The base of a small robot arm is open underneath, and this part closes the opening against dust and fingers: 172 × 76 mm, widened by a 90 mm round hole centred 40 mm from its middle along the length. Around it, and centred on the 172 × 76 mm, the casting has a flat seat of 194 × 98 mm with 14 mm corners, 4.5 mm above the table plane, with six M4 threads at 0 and ±78 mm along and ±43.5 mm across; a motor's back hangs 0.5 mm above the level of that seat, and nothing may reach below the table plane, because the base is bolted flat to a table. It carries no load beyond knocks when the arm is laid down indoors for service, and 800 are needed a year.

Only 4.5 mm is free between seat and table, and screw heads have to fit in it too. A flat 2 mm sheet under M4 button heads, 2.2 mm high, takes 4.2 mm and leaves 0.3 mm. The inside must stay flat as well, since the motor's back is only 0.5 mm away, so there are no ribs or beads.

The outline is 193 × 97 mm with 14 mm corners, which leaves 0.5 mm all round in the recess and covers 10.5 mm of the ledge, or 3.5 mm where the round hole comes closest. Six 4.5 mm holes match the threads, with 2.75 mm of metal left outside them along the long edges.

I laser cut it from 5052 aluminium. The sheet weighs about 100 g; steel of the same thickness would weigh almost three times that. A flat blank needs no tool.

The part in CadQuery (millimetres):

```python
"""Bottom cover. The origin is the centre of the base's 90 mm round hole, so the cover's middle lies at x = -40; z = 0 is the face that lies on the seat."""

import cadquery as cq

CLEAR = {2: 2.4, 2.5: 2.9, 3: 3.4, 4: 4.5, 5: 5.5, 8: 9}
HATCH_X = -40
HATCH = (172, 76)
HATCH_LEDGE = 11
HATCH_CORNER = 14
SHEET_T = 2

HATCH_SCREWS = [(HATCH_X + x, y * (HATCH[1] + HATCH_LEDGE) / 2) for x in (-78, 0, 78) for y in (-1, 1)]
HATCH_SEAT = [size + 2 * HATCH_LEDGE for size in HATCH]

result = (
    cq.Workplane("XY")
    .center(HATCH_X, 0)
    .rect(HATCH_SEAT[0] - 1, HATCH_SEAT[1] - 1)
    .extrude(SHEET_T)
    .edges("|Z")
    .fillet(HATCH_CORNER)
    .cut(cq.Workplane("XY").pushPoints(HATCH_SCREWS).circle(CLEAR[4] / 2).extrude(SHEET_T))
)
```
